Work on our bench press stands on a turning support. It must hold work on both sides of hanging shafts of 15, 17, 20 and 25 mm, and in one position let the 25 mm square ram through.

Datum: the turning centre, on the base's seat. The ram's line is 34 mm ahead. The seat is 117 mm across, sunk 0.5 mm and 51.5 mm above the bench, with an 8.5 mm centre hole for an 8 x 20 mm grooved pin. The base's slot, open to the front, is 36 mm wide at the ram.

The column's face is 63 mm behind, with a 4 mm weld bead at its foot. The head is 153 mm above the seat. Work is up to 110 mm high, with 60 mm of shaft below.

Load: 9.81 kN, 80,000 times, from hard-edged, oily steel parts. 1,500 a year.

Four shaft sizes suggest a disc with four open slots, turned to bring one under the ram. At 116 mm across it fills the seat and passes the column's weld bead by 1 mm.

The slots are 16, 18, 21 and 30 mm wide. The first three leave 0.5 mm a side round their shafts. The widest serves 25 mm shafts and clears the ram by 2.5 mm a side. Their 4 mm corner radii keep 7.9 mm of steel in the narrowest neck between slots; square corners would leave 4.6 mm.

The disc is 16 mm thick, so shafts have 67.5 mm below the work. At the 16 mm slot each lip overhangs the base's slot by 10 mm. Half the load, 4.9 kN spread along the 38 mm lip, bends it to about 30 MPa.

C45 is profile cut, faced, hardened so that hard edges don't dent it, ground on both sides and blackened.

The model, in FreeCAD:

```python
"""Anvil."""

import math

import FreeCAD as App
import Part
from FreeCAD import Vector

ANVIL_D = 116
ANVIL_T = 16
ANVIL_EDGE = 0.5
UNDER_EDGE = 1  # clears the rim of the base's seat and the column's weld bead
ANVIL_SLOTS = [(21, 18), (16, 19), (18, 18), (30, 14)]  # width, and floor from the centre; for shafts of 20, 15, 17 and 25
SLOT_R, HORN_R = 4, 1.5
PIN_D = 8
PIN_DEPTH = 10


def upright_edges(shape):
    return [e for e in shape.Edges if abs(e.CenterOfMass.z - ANVIL_T / 2) < 0.01]


anvil = Part.makeCylinder(ANVIL_D / 2, ANVIL_T)
for quarter, (width, floor) in enumerate(ANVIL_SLOTS):
    slot = Part.makeBox(ANVIL_D, width, ANVIL_T, Vector(floor, -width / 2, 0))
    slot = slot.makeFillet(SLOT_R, [e for e in upright_edges(slot) if e.CenterOfMass.x < floor + 0.01])
    anvil = anvil.cut(slot.rotated(Vector(0, 0, 0), Vector(0, 0, 1), 90 * quarter))

# horns, where the slots meet the rim
horns = [e for e in upright_edges(anvil) if math.hypot(e.CenterOfMass.x, e.CenterOfMass.y) > ANVIL_D / 2 - 0.01]
anvil = anvil.makeFillet(HORN_R, horns)

anvil = anvil.makeChamfer(ANVIL_EDGE, [e for e in anvil.Edges if e.CenterOfMass.z > ANVIL_T - 0.01])
anvil = anvil.makeChamfer(UNDER_EDGE, [e for e in anvil.Edges if e.CenterOfMass.z < 0.01])
anvil = anvil.cut(Part.makeCylinder(PIN_D / 2, PIN_DEPTH))

result = anvil
Part.show(result)
```
